An ultrasonic module looks out from the front of a rover, and a servo turns it 90° to each side. This part carries the module above a 4 mm thick base plate on the servo. The base has a slot 10.85 × 3.15 mm, centred 6.5 mm ahead of the turning axis. Heights are from the base's top. The module weighs 9 g and its centre should be 41 mm up. Its two round cans are 16 mm across and 26.8 mm apart, on a board 45 × 20 mm, with a crystal 3.5 mm high between them. A circuit board's edge lies 7.5 mm behind the axis, 7 to 8.6 mm up, and parts on that board reach 12.4 mm. Clips on that edge begin 4.8 mm behind the axis and 9.8 mm to each side of it. Pupils fit the module without tools; 2,000 a year.

The load is only a 9 g module, so 3 mm MDF, laser-cut in one piece, is enough. What matters is clearance while turning, and a grip that needs no screws.

Turned by 90°, the mast stands edge-on to the circuit board, 7.5 mm from the axis. At 13.4 mm wide it reaches 6.7 mm and passes by 0.8 mm, and on the way its front corners clear the clips by 0.5 mm. It begins to widen toward the 51.5 mm face only 16 mm up, above the board's parts.

The cans sit in 15.8 mm holes, 0.2 mm tight. A 25 × 20 mm window joins the holes and makes room for the crystal. A 1 mm slit through the top edge turns the two sides into springs, which give way as the cans go in and then pinch them.

The foot works the same way. Its 11 mm tab is 0.15 mm wider than the base's slot, and a 1 mm slit up its middle, ending 4.5 mm above the base, lets it close as it is pushed in.

CAD program (FreeCAD, mm):

```python
"""Sensor holder. Split at the top and in its tab, so that it springs onto the sensor's cans and into the base.

Drawn flat: y is the height above the ground, and the base's top is at y = 102.
"""

import FreeCAD as App
import Part
from FreeCAD import Vector

PLATE = 4
THIN = 3
GRIP = 0.2
LEAD_IN = 0.5  # chamfer on tabs
SERVO_SEAT = 19
DECK_Z = 79
BASE_Z = DECK_Z + SERVO_SEAT
MAST_W = 13.4
MAST_TAB = 11
MAST_SLIT = 1
MAST_SLIT_TOP = 106.5
FACE_W, FACE_Z, FACE_R, FACE_BLEND = 51.5, (128, 155.5), 5, 10
SENSOR_Z = 143
EYE_D = 16
EYE_PITCH = 26.8
FACE_WINDOW = (25, 20)


def outline(*corners):
    """A plate through corners (x, y) or (x, y, radius)."""
    points = [Vector(c[0], c[1], 0) for c in corners]
    plate = Part.Face(Part.makePolygon(points + points[:1])).extrude(Vector(0, 0, THIN))
    for corner in corners:
        if len(corner) > 2 and corner[2]:
            middle = Vector(corner[0], corner[1], THIN / 2)
            edge = min(plate.Edges, key=lambda e: e.CenterOfMass.distanceToPoint(middle))
            plate = plate.makeFillet(corner[2], [edge])
    return plate


def symmetric(*half):
    """A plate whose corners are mirrored about the y axis."""
    return outline(*half, *[(-c[0], *c[1:]) for c in reversed(half)])


def tab(width, length):
    """A tab on y = 0 that points to +y, with a lead-in."""
    return symmetric((width / 2, -1), (width / 2, length - LEAD_IN), (width / 2 - LEAD_IN, length))


bottom, top = FACE_Z
seat, window_top = BASE_Z + PLATE, SENSOR_Z + FACE_WINDOW[1] / 2

holder = symmetric((MAST_W / 2, seat), (MAST_W / 2, bottom, FACE_BLEND), (FACE_W / 2, bottom, FACE_R), (FACE_W / 2, top, FACE_R))
mast_tab = tab(MAST_TAB, PLATE)
mast_tab.Placement = App.Placement(Vector(0, seat, 0), App.Rotation(Vector(0, 0, 1), 180))
holder = holder.fuse(mast_tab).removeSplitter()

window = symmetric((FACE_WINDOW[0] / 2, SENSOR_Z - FACE_WINDOW[1] / 2, 1.5), (FACE_WINDOW[0] / 2, window_top, 1.5))
eyes = [Part.makeCylinder((EYE_D - GRIP) / 2, THIN, Vector(x, SENSOR_Z, 0)) for x in (-EYE_PITCH / 2, EYE_PITCH / 2)]
mast_slit = Part.makeBox(MAST_SLIT, seat, THIN, Vector(-MAST_SLIT / 2, MAST_SLIT_TOP - seat, 0))
top_slit = Part.makeBox(MAST_SLIT, top, THIN, Vector(-MAST_SLIT / 2, SENSOR_Z, 0))
for cutter in [mast_slit, window, *eyes, top_slit]:
    holder = holder.cut(cutter)
holder = holder.removeSplitter()

# upright edges of the top slit
slit_edges = [
    e
    for e in holder.Edges
    if abs(e.CenterOfMass.x) < MAST_SLIT and e.CenterOfMass.y > window_top - 0.1 and abs(e.CenterOfMass.z - THIN / 2) < 0.1
]
holder = holder.makeFillet(1.2, slit_edges)

result = holder
Part.show(result)
```
